- Protects the cone and bass radiator of a speaker, lets sound and water through, and carries a client's logo. Printers take it off and refit it without tools that could harm the seal behind it.
- Datum: centre of the housing's front edge, z to the front.
- Housing opening: 115.6 mm square, corner radius 11.8. Front plate at z -0.4.
- Rubber bushes in the plate, bore 3.2, from z -1.1 to -5.1, at (38, 40), (-38, 40), (38, -40), (-50, -33).
- Logo plate: 46 x 20 x 0.5 mm, corner radius 4, at (27, -42). It must be replaceable.
- A short moulding stub stands on the front plate behind the logo's middle.
- Cone: 40 mm at (22, -13). Radiator: 36 x 58 at (-24, -19); it swings to just short of z 0.
- Front limit z 3.
- 50,000 a year.

Since it has to come off for printing, I use no screws or hooks: four pegs, 3.4 mm thick, press into the bushes with 0.1 bite a side. The bushes' pattern lets it go on only one way. A notch 8 mm wide in the lower edge takes a blade and drains water.

It is injection moulded in ABS, 1.6 mm thick and 114.4 square, which leaves 0.6 all round in the opening. A low rim stands on the front plate. The pegs are cored from the front, so the face doesn't sink over them.

Holes of 3.2 mm at 4.4 pitch open 48 % of the perforated field. They widen to the back by 4 degrees a side, so the core's pins draw out, and still leave almost 1 mm between holes there. The pattern leaves out pegs, corners and logo.

The logo plate lies in a rebate 0.5 deep. A 5 mm hole behind it lets a rod push it off, and clears the stub.

The model, in CadQuery:

```python
"""Grille. Pulls off for printing; its back lies on z = 0"""

import math
import cadquery as cq

SIDE, DEPTH, CORNER = 118, 25, 13
DRAFT = 1
RIM = 1.2
BAFFLE_Z1 = 24.6
FIT = 0.15
GRILLE_Z, GRILLE_T, GRILLE_HOLE, GRILLE_PITCH = 25, 1.6, 3.2, 4.4
GRILLE_DRAFT = 4
GRILLE_GAP = 0.6  # all round, inside the housing's rim: it clears the stub of the gate, and lets water run out
PEGS, PEG_D, PEG_L = [(38, 40), (-38, 40), (38, -40), (-50, -33)], 3.4, 4.4  # they fit one way only
PEG_CORE_D, PEG_CORE_L = 1.4, 2.8
NOTCH_X = -25
NOTCH_W = 8
PLATE_AT, PLATE_W, PLATE_H, PLATE_T, PLATE_R, PLATE_HOLE = (27, -42), 46, 20, 0.5, 4, 5


def slope(degrees):
    return math.tan(math.radians(degrees))


def half_side(z):
    """From the middle to the drafted outside of a wall."""
    return SIDE / 2 - (DEPTH - z) * slope(DRAFT)


def outline(z, inset):
    """The body's section at z, so far inside its skin."""
    inset += SIDE / 2 - half_side(z)
    return cq.Sketch().rect(SIDE - 2 * inset, SIDE - 2 * inset).vertices().fillet(CORNER - inset).reset()


def grille_holes():
    """A 60 degree pattern that leaves out the corners, the pegs and the name plate."""
    row = GRILLE_PITCH * math.sqrt(3) / 2
    edge, straight = SIDE / 2 - 6.5, SIDE / 2 - CORNER
    places = [((i + j % 2 / 2) * GRILLE_PITCH, j * row) for j in range(-14, 15) for i in range(-13, 14)]
    return [(x, y) for x, y in places
            if math.hypot(max(abs(x) - straight, 0), max(abs(y) - straight, 0)) < edge - straight
            and all(math.dist((x, y), peg) > PEG_D + 1.4 for peg in PEGS)
            and (abs(x - PLATE_AT[0]) > PLATE_W / 2 + 2.8 or abs(y - PLATE_AT[1]) > PLATE_H / 2 + 2.8)]


stand = GRILLE_Z - BAFFLE_Z1
grille = (
    cq.Workplane("XY")
    .placeSketch(outline(GRILLE_Z, RIM + GRILLE_GAP))
    .extrude(GRILLE_T)
    .faces(">Z").edges().fillet(1.2)
)

# a rim to stand on
rim = (
    cq.Workplane("XY")
    .placeSketch(outline(GRILLE_Z, RIM + GRILLE_GAP))
    .extrude(-stand)
    .cut(cq.Workplane("XY").placeSketch(outline(GRILLE_Z, RIM + GRILLE_GAP + GRILLE_T)).extrude(-stand))
)
pegs = cq.Workplane("XY").pushPoints(PEGS).circle(PEG_D / 2).extrude(-(stand + PEG_L))
grille = grille.union(rim).union(pegs).faces("<Z").edges().chamfer(0.4)

# takes a blade to prise it off, and lets water run out
notch = cq.Workplane("XY", origin=(NOTCH_X, -SIDE / 2, 0)).box(NOTCH_W, 7.5, 4 * GRILLE_T)
grille = grille.cut(notch)

plate = cq.Sketch().rect(PLATE_W + 2 * FIT, PLATE_H + 2 * FIT).vertices().fillet(PLATE_R + FIT).reset()
plate_plane = cq.Workplane("XY", origin=(*PLATE_AT, GRILLE_T))
grille = grille.cut(plate_plane.placeSketch(plate).extrude(-PLATE_T))

# to push the plate off; it clears the stub of the baffle's sprue
grille = grille.cut(plate_plane.circle(PLATE_HOLE / 2).extrude(-GRILLE_T))

# cored, so that the face doesn't sink
cores = (
    cq.Workplane("XY", origin=(0, 0, GRILLE_T))
    .pushPoints(PEGS)
    .circle(PEG_CORE_D / 2)
    .extrude(-PEG_CORE_L)
)
grille = grille.cut(cores)

cone = cq.Solid.makeCone(GRILLE_HOLE / 2 + GRILLE_T * slope(GRILLE_DRAFT), GRILLE_HOLE / 2, GRILLE_T)
holes = cq.Workplane("XY").pushPoints(grille_holes()).eachpoint(lambda loc: cone.moved(loc), True)

result = grille.cut(holes)
```
